A drone's 40 L spray tank hangs by its shoulders between two frame beams. Something has to lie between each beam and the plastic shoulder, to spread the load and damp vibration.

- The beam's top is flat and 35 mm wide.
- Aft, a 3 mm plate covers the beam from a point 150 mm behind the frame's centre. Screw heads stand 2.75 mm above that plate, and the tank's shoulder must pass over them.
- The shoulder is flat from 50 mm ahead of the frame's centre.
- Load on each side: 450 N in a hard landing.
- The tank is lifted out often; the new piece stays on the beam.
- It meets water, fertiliser and crop chemicals.
- 600 a year.

A flat strip is enough, so it is die cut from 8 mm EPDM sheet, which stands water and weather, and bonded to the beam.

The plate and its screw heads stand 5.75 mm above the beam. At 8 mm the pad holds the shoulder 2.25 mm clear of them. It hardly sinks: 450 N on 28 x 190 mm is only 0.08 MPa. The gap still has to be checked with a full tank.

A 6 mm pad would be too thin: it would leave 0.25 mm, but 6 mm rubber sheet can come 0.5 mm under size, which puts the shoulder's seat 0.25 mm below the tops of the screw heads, so the tank would rest on them. At 8 mm, even sheet 0.8 mm under size still leaves 1.45 mm. The tank's designer is asked to mould its shoulder 2 mm higher than a 6 mm pad would need, so that the thicker pad doesn't lift the tank.

The 28 mm width leaves 3.5 mm of beam on each side. The 190 mm length runs from 42 mm ahead of the frame's centre to 148 mm behind it, 2 mm short of the plate. The corners have a 4 mm radius, so that they don't lift as readily when the tank slides past.

CAD program (CadQuery, mm):

```python
"""Tank pad. The origin is the middle of its underside, 53 mm behind the frame's centre; y runs aft along the beam."""

import cadquery as cq

PAD_W = 28
PAD_L = 190
PAD_T = 8  # the screw heads behind the pad stand 5.75 above the beam
PAD_R = 4

pad = (
    cq.Workplane("XY")
    .box(PAD_W, PAD_L, PAD_T, centered=(True, True, False))
    .edges("|Z")
    .fillet(PAD_R)
)

result = pad
```
